- Job: hold three cables and an air hose where they leave the hollow tilt spindle of a rotary table. From there they run in a loose loop to a fixed wall.
- Motion: the clamp swings with the spindle, up to 107 degrees each way. The loop pushes and pulls at the leads; they must not slide, and the hose must stay open.
- It sits on a flat steel arm, 12 mm wide and 3 mm thick, with 49 mm of flat length. The arm may be drilled and tapped.
- The leads cross the arm squarely. Centres from the arm's free end: power cable 6.2 mm at 6, encoder cable 5 mm at 21, hose 4 mm at 29, switch lead 2.9 mm at 42.
- Two of these pieces go into each table.
- Place: inside a closed, dry box.
- Needed: 400 a year.

The leads must be gripped without being cut or crushed, so I choose acetal, which is smooth and has some give. Each jaw is a plain bar, 46 × 12 × 6 mm, laser cut from plate.

Four half-round grooves cross the parting face at the leads' positions. Each is 0.2 mm smaller in diameter than its lead: 6.0, 4.8, 3.8 and 2.7 mm. The jaws close face to face, so this 0.2 mm sets the squeeze, however hard the screws are pulled. That keeps the hose open.

The 6 mm thickness leaves 3 mm behind the deepest groove. Two 4.5 mm holes for M4 screws sit in the wider gaps between the leads, 13.5 and 35.5 mm from the arm's end, with over 2 mm of wall to the nearest groove.

All grooves run straight through the 12 mm width, so they can be drilled in a jig. One shape serves on both sides of the leads.

The model, in build123d:

```python
"""Cable clamp."""

from collections import namedtuple
from functools import cache
from math import acos, atan2, cos, degrees, hypot, pi, radians, sin
from types import SimpleNamespace
from build123d import *

RIGHT = (1, 0, 0)
FRONT = (0, -1, 0)
BACK = (0, 1, 0)
DOWN = (0, 0, -1)
UP = (0, 0, 1)
CUT = Mode.SUBTRACT
METRIC = {2: (0.4, 2.4, 4.5), 3: (0.5, 3.4, 6.5), 4: (0.7, 4.5, 8), 5: (0.8, 5.5, 9.5),
          6: (1, 6.6, 11), 8: (1.25, 9, 14), 10: (1.5, 11, 18)}  # pitch, clearance hole, counterbore
Holes = namedtuple("Holes", "at d depth kind pitch sink", defaults=("drill", 0, None))


def on(point, normal, x_dir=None):
    """A place on a face, with z out of the metal."""
    return Location(Plane(origin=point, x_dir=x_dir, z_dir=normal))


def circle(count, d, z=0, start=0, normal=UP):
    turns = [radians(start + 360 * k / count) for k in range(count)]
    return [on((d / 2 * cos(t), d / 2 * sin(t), z), normal) for t in turns]


def corners(width, height):
    return [Pos(x * width / 2, y * height / 2) for x in (-1, 1) for y in (-1, 1)]


def tapped(at, size, depth, sink=None):
    d, pitch = (size, METRIC[size][0]) if size in METRIC else size
    return Holes(at, d, depth, "tap", pitch, sink)


def tap_drill(h):
    """Diameter and depth of the hole under a thread."""
    return round(h.d - h.pitch, 1) if h.d < 14 else round(2 * (h.d - h.pitch)) / 2, round(h.depth + 3 * h.pitch, 1)


class Screws:
    """Like screws through one piece: its holes, where the heads bear, and the threads in the piece below."""

    def __init__(self, size, at, through, sunk=0):
        self.size, self.at, self.through = size, at, through
        self.d, self.length = map(int, size.split(" M")[1].split("x"))
        pitch, hole, room = METRIC[self.d]
        self.holes = Holes(at, hole, through, sink=(room, sunk) if sunk else None)
        self.seats = [p * Pos(Z=-sunk) for p in at]
        self.thread_depth = round(self.length - through + sunk + 2 * pitch, 1)

    def threads(self, place=Location(), which=slice(None)):
        return tapped([place * p * Pos(Z=-self.through) for p in self.at[which]], self.d, self.thread_depth)


TILT, TURN = 20, 2.5
HALF, DEPTH, HEIGHT, AXIS_Z = 156, 153, 273, 150
KEY_H = 9
KEY_SLOT = 4
FLANGE_R = 123
FLANGE_FRONT = -31
FLANGE_SEAT = -12
TABLE_Y = -125
NOSE_Y = -211
WORM_Z = -16
GEAR_FLOOR_Y = -34
CABLE_AT = (-37.5, 3)
TABLE_T = 30
TABLE_Z = 70
THROUGH_D = 25
ADAPTER_BACK = 214
TRAY_X = 169
MOTOR_Z = 66
GEAR_FLOOR_Z = 46
HOOD_FOOT_T = 8
SHEET = 1.5
PANEL_T = 4
TAG_T = 0.8
LAND_T = 3
COVER_T = 7
END_COVER = (138, 137, 8, 8)
HATCH = (66, 74, 7, 2)
GEAR_LID = (248, 124, 10, 2)
REAR_LEFT = -112
REAR_LOW = 38
REAR_HIGH = 252
MANIFOLD = (90, 70, 20)
BASE = Pos(Z=KEY_H - KEY_SLOT)  # the guide keys stand out below the housing
HEAD = BASE * Pos(Z=AXIS_Z) * Rot(Y=-TILT)
A = SimpleNamespace(
    name="Tilt", body=BASE, frame=Pos(0, 90, AXIS_Z) * Rot(X=-90), pose=-TILT, hand=1,
    bearing=(140, 200, 25), shoulder=-30, hub=153, pilot=112, neck=110, bore=88, ring=226, ring_t=12, ring_bore=164, bolts=127,
    collar=20, chamber=180, floor=21, seal=(110, 130, 12), front_seal=(200, 230, 15), brake=36, piston=200, boss=130,
    module=2.5, teeth=64, width=24, helix=4.27, centres=97, thread=50, spur=2, driver=24, idler=40, gear=45,  # 1:120
    servo=(80, 185, 70, 19, 40), key=(6, 20, 3.5), pinion_z=12)  # servo 80 flange
C = SimpleNamespace(
    name="Rotary", body=HEAD, frame=Pos(0, TABLE_Y, WORM_Z) * Rot(X=180), pose=-TURN, hand=-1,
    bearing=(80, 120, 16), shoulder=-25, hub=90, pilot=51, neck=50, bore=THROUGH_D, ring=150, ring_t=14, ring_bore=94, bolts=66,
    collar=15, chamber=108, floor=13, seal=(50, 65, 8), front_seal=(90, 110, 8), brake=25, piston=140, boss=70,
    module=1.85, teeth=54, width=20, helix=4.1, centres=63, thread=40, spur=1, driver=27, idler=38, gear=60,  # 1:120
    servo=(60, 125, 50, 14, 30), key=(5, 20, 3), pinion_z=6)  # servo 60 flange
AXES = (A, C)
THROW = 0.4
WORM_BEARING = (15, 35, 11)
SLEEVE_SUNK = 20
IDLER_BOSS = (19, 5)
DISC_GAP = 0.2
LINING_T = 1
LINING_W = 8
DISC_FRONT = DISC_GAP + LINING_T
LID_SEAT = 21
LID_BACK = 26
RING_END = 28
SPRING_Z = 5
SPRING_T = 0.5
MOTOR_PLATE_T = 10
DOWEL = (6, 20)
DOWEL_TURN = 67.5
DOG_T = 3
CLAMP = (46, 6, 12)
CLAMPED = {"home": (-19, 2.9), "hose": (-6, 4), "encoder": (2, 5), "power": (17, 6.2)}  # place along the clamp, diameter
PAIR_Z = -17
CAP_Z = 7
TAKE_UP = 2
A.ball, C.ball, A.relief, C.relief = 2.5, 2, 0.03, 0.06  # each wheel's flanks are eased at the foot, so that its roots take a ball cutter
NIP = 0.2
TIGHT = 0.02
MOTOR_PLATE_AT = on((0, FLANGE_SEAT, 0), FRONT, RIGHT)
A.worm, C.worm = Pos(A.centres, A.frame.position.Y, GEAR_FLOOR_Z), on((C.centres, GEAR_FLOOR_Y, WORM_Z), FRONT, RIGHT)
A.mesh, C.mesh = AXIS_Z - GEAR_FLOOR_Z - TAKE_UP, GEAR_FLOOR_Y - TABLE_Y - TAKE_UP
A.mouth, C.mouth = HEIGHT - GEAR_FLOOR_Z, GEAR_FLOOR_Y - NOSE_Y
A.nose, C.nose = FLANGE_SEAT - A.frame.position.Y, WORM_Z + TABLE_T - TABLE_Z
for a in AXES:
    a.front, a.seat = a.shoulder - a.bearing[2], a.mouth - SLEEVE_SUNK
    a.pair = a.seat + PAIR_Z - TAKE_UP
    a.nut = a.pair + 2 * WORM_BEARING[2]
    a.to_idler, a.to_motor = a.spur * (a.gear + a.idler) / 2, a.spur * (a.driver + a.idler) / 2
SPAN = hypot(C.centres, WORM_Z)
A.swing = 0
C.swing = degrees(atan2(-WORM_Z, -C.centres) + acos((SPAN**2 + C.to_idler**2 - C.to_motor**2) / (2 * SPAN * C.to_idler)))
A.motor = on((A.centres + A.to_idler + A.to_motor, A.frame.position.Y, MOTOR_Z), DOWN, RIGHT)
C.motor = MOTOR_PLATE_AT * Pos(Z=-MOTOR_PLATE_T)


def meshed(gear, teeth, place, count):
    """The place, turned so that a gear of count teeth on it meshes with the given one."""
    out, back = (gear.inverse() * place).position, (place.inverse() * gear).position
    sense = Plane(gear).z_dir.dot(Plane(place).z_dir)
    return place * Rot(Z=degrees(atan2(back.Y, back.X) + (sense * atan2(out.Y, out.X) * teeth + pi) / count))


for a in AXES:
    a.stud = a.worm * Rot(Z=a.swing) * Pos(a.to_idler, 0, -IDLER_BOSS[1]) * Rot(X=180)
    a.cover, a.cap = a.worm * Pos(Z=a.mouth), a.worm * Pos(Z=a.seat)
    a.fixed = a.body * a.frame
    a.spindle = a.fixed * Rot(Z=a.pose)
    a.cylinder, a.disc = a.fixed * Pos(Z=a.brake), a.spindle * Pos(Z=a.brake)
    a.shaft = a.body * a.worm * Pos(Z=TAKE_UP) * Rot(Z=a.hand * a.pose * a.teeth)
    a.idler_at = meshed(a.shaft, a.gear, a.body * a.stud, a.idler)
    a.rotor = meshed(a.idler_at, a.idler, a.body * a.motor, a.driver)
    a.pinion = a.rotor * Pos(Z=a.pinion_z)
    a.pinion_hub = a.spur * (a.driver - 3)
    a.grub = tapped([on((0, a.pinion_hub / 2, 5), BACK)], 4, (a.pinion_hub - a.servo[3]) / 2 + 1)
    a.post = a.stud * Pos(Y=THROW)
    a.dowels = Holes(circle(2, a.bolts, a.shoulder - NIP, DOWEL_TURN), DOWEL[0] - TIGHT, DOWEL[1] / 2 + 1, "ream")
    a.dowel_seats = a.dowels._replace(at=circle(2, a.bolts, a.width / 2, DOWEL_TURN), depth=a.width / 2 - a.shoulder)
    a.dowel_ways = Holes(a.dowel_seats.at, METRIC[DOWEL[0]][1], a.dowel_seats.depth - a.dowels.depth)  # lets reamer and dowel in
    a.lining = (a.piston - 1 - 2 * LINING_W, a.piston - 1, LINING_T)
    a.spigot = a.piston + 2  # the cylinder's mouth, which the piston's O-ring passes without touching
C.cover *= Rot(Z=90)
ARROW_SCREWS = 6.5
SCREWS = {
    "Flange screw": Screws("ISO4762 M8x20", [Rot(Y=-t) * on((92, FLANGE_FRONT - 4, 0), FRONT)
                                             for t in (45, 90, 135, 180, 245, 270, 295)], 23, 13),
    "Faceplate screw": Screws("ISO4762 M8x35", circle(4, 64, start=45), TABLE_T, 8.5),
    "Top cover screw": Screws("ISO4762 M4x10", circle(2, 79), COVER_T, 4.5),
    "Side cover screw": Screws("ISO4762 M4x10", circle(2, 76), COVER_T, 4.5),
    "Head cover screw": Screws("ISO4762 M4x10", circle(2, 83), COVER_T, 4.5),
    "End cover screw": Screws("ISO4762 M5x12", corners(124, 120), END_COVER[3], 5.5),
    "Hatch screw": Screws("ISO7380 M4x8", corners(51, 59), HATCH[3]),
    "Pointer screw": Screws("ISO7045 M3x6", circle(2, 7, start=90), 1),
    "Nameplate screw": Screws("ISO7045 M3x4", corners(92, 51), TAG_T),
    "Tag screw": Screws("ISO7045 M2x4", circle(2, 28), TAG_T),
    "Arrow screw": Screws("ISO7045 M2x4", [Rot(Z=t) * on((FLANGE_R + TAG_T, 0, 0), RIGHT) for t in (-ARROW_SCREWS, ARROW_SCREWS)], TAG_T),
    "Adapter screw": Screws("ISO4762 M8x22", [on((TRAY_X, y, z), RIGHT)
                                              for y, z in ((13, 260), (13, 100), (136, 228), (136, 100))], TRAY_X - HALF, 3),
    "Hood screw": Screws("ISO4762 M5x16", [Pos(x, y, MOTOR_Z + HOOD_FOOT_T) for x, y in ((339, 12), (339, 118), (183, 12))], HOOD_FOOT_T),
    "Hood back screw": Screws("ISO7380 M4x8", [on((x, ADAPTER_BACK + PANEL_T + SHEET, z), BACK)
                                               for x, z in ((275, 120), (275, 260), (185, 276))], SHEET),
    "Panel screw": Screws("ISO4762 M5x12", [Pos(46, 90), Pos(46, -9), Pos(46, -108), Pos(-28, -108)], PANEL_T),
    "Rear cover screw": Screws("ISO7380 M4x10", [on((x, DEPTH + LAND_T, z), BACK) for x in (-121, -40, 40, 125)
                                                 for z in (29, 106, 184, 261) if x < REAR_LEFT or not REAR_LOW < z < REAR_HIGH], LAND_T),
    "Rear end screw": Screws("ISO4762 M5x20", [on((TRAY_X, 196, z), RIGHT) for z in (120, 232)], TRAY_X - HALF),
    "Clamp screw": Screws("ISO7380 M4x16", [on((x, CLAMP[1], 0), BACK) for x in (-12.5, 9.5)], 2 * CLAMP[1]),
    "Gear lid screw": Screws("ISO7380 M5x10", [Pos(x, y) for x in (-110, -20, 110) for y in (-56, 56)], GEAR_LID[3]),
    "Earth screw": Screws("ISO7045 M4x8", [Pos(262, 150, MOTOR_Z + 0.8)], 0.8),
    "Key screw": Screws("ISO4762 M5x12", [Location()], KEY_H, 5.5),
    "Manifold screw": Screws("ISO4762 M5x30", [Pos(-37, 9), Pos(38, -24)], MANIFOLD[2]),
    "Valve screw": Screws("ISO4762 M3x20", [Pos(x, -7, 15) for x in (-9.5, 9.5)], 15),
    "Switch screw": Screws("ISO4762 M3x12", circle(2, 18, start=90), 8),
    "Cap screw": Screws("ISO4762 M4x16", circle(4, 52, CAP_Z + 3, 45), CAP_Z + 3),
    "Motor plate screw": Screws("ISO4762 M5x12", circle(4, 104, start=45), MOTOR_PLATE_T, 5.5),
    "Tilt motor screw": Screws("ISO4762 M6x20", circle(4, 90, -8, 45, DOWN), 8),
    "Rotary motor screw": Screws("ISO4762 M5x16", circle(4, 70, -8, 45, DOWN), 8),
    "Tilt ring screw": Screws("ISO4762 M6x16", circle(8, 212, A.front - A.ring_t, normal=DOWN), A.ring_t, 6.5),
    "Rotary ring screw": Screws("ISO4762 M5x16", circle(6, 135, C.front - C.ring_t, normal=DOWN), C.ring_t, 6),
    "Tilt wheel screw": Screws("ISO4762 M6x45", circle(8, A.bolts, A.width / 2), A.width / 2 - A.shoulder, 6.5),
    "Rotary wheel screw": Screws("ISO4762 M6x40", circle(4, C.bolts, C.width / 2, 20), C.width / 2 - C.shoulder, 6.5),
    "Tilt disc screw": Screws("ISO4762 M5x40", circle(6, 98, RING_END + DOG_T), RING_END + DOG_T - DISC_FRONT),
    "Rotary disc screw": Screws("ISO4762 M5x30", circle(10, 37.5, RING_END), RING_END - DISC_FRONT, 5.5),  # class 12.9, on dry faces
    "Tilt cylinder screw": Screws("ISO7380 M5x12", [p for t in (20, 60, 120, 160) for p in circle(2, A.piston + 11, LID_BACK, t)],
                                  LID_BACK - LID_SEAT),
    "Rotary cylinder screw": Screws("ISO7380 M5x12", circle(6, C.piston + 11, LID_BACK), LID_BACK - LID_SEAT),
    **{f"{a.name} {name} screw": Screws("ISO7380 M4x5", circle(8, d, SPRING_Z, normal=DOWN), SPRING_T)
       for a in AXES for name, d in (("boss", a.boss - 10), ("piston", a.lining[0] - 10))},
    "Home dog": Screws("ISO4762 M4x8", [on((C.hub / 2, 0, WORM_Z - CABLE_AT[1]), RIGHT)], 0, 0.5),
}


def drill(*sets):
    add([place * Pos(Z=-depth) * (Solid.make_cone(d / 2, d / 2 + depth, depth) if h.kind == "chamfer" else Solid.make_cylinder(d / 2, depth))
         for h in sets for place in h.at for d, depth in filter(None, [(h.d, h.depth), h.sink, h.pitch and tap_drill(h)])], mode=CUT)


@cache
def make_cable_clamp():
    """One of two like jaws that grip the head's cables and hose where they leave the tilt spindle.
    x runs from the jaw's middle toward the arm's free end, which is at x = 23. The parting face is y = 0."""
    with BuildPart() as jaw:
        Box(*CLAMP, align=(Align.CENTER, Align.MIN, Align.CENTER))
        drill(SCREWS["Clamp screw"].holes, *[Holes([Pos(x, 0, CLAMP[2] / 2)], d - NIP, CLAMP[2]) for x, d in CLAMPED.values()])
    return jaw.part


result = make_cable_clamp()
```
